M5 bolts clamp flat plates against thin rectangular tubes in a drone's frame. Tightened directly, they would press the tube's walls together. Design the piece that takes the clamping force inside the tube.

- Tube: 15 mm high outside, walls 1.5 mm, so 12 mm clear inside.
- The bolt passes a 5.5 mm hole in the far wall. The near wall may be opened to 12 mm at most.
- A plate with a 5.5 mm hole lies on the near wall, and another plate or a nut bears on the far one.
- Clamping force: 4 kN a bolt.
- It goes in after the tube has been welded and painted, with no access from the tube's ends.
- Ten a craft, 200 a year.

With the tube's ends closed to it, the piece has to enter through the near wall. So it is a plain round sleeve that drops through a 10.2 mm hole and stands on the inside of the far wall.

Its length follows: 15 - 1.5 = 13.5 mm brings its end level with the near wall's outer face. The plate then bears on the sleeve, and the force reaches the far wall without bending the near one. A 12 mm sleeve between the walls would leave the near wall in the load path and could not be put in.

The outside is 10 mm and the bore 6 mm, which gives the M5 bolt 0.5 mm all round. The ring has 50 mm² of section, so 4 kN gives 80 MPa, far below the yield of 6061-T6. It is turned and parted from 12 mm bar, where length is the one size to hold closely.

CAD program (CadQuery, mm):

```python
"""Crush sleeve."""

import cadquery as cq

TUBE_H = 15
TUBE_WALL = 1.5
SLEEVE_D = 10
SLEEVE_BORE = 6
SLEEVE_L = TUBE_H - TUBE_WALL

result = (
    cq.Workplane("XY")
    .circle(SLEEVE_D / 2)
    .circle(SLEEVE_BORE / 2)
    .extrude(SLEEVE_L)
)
```
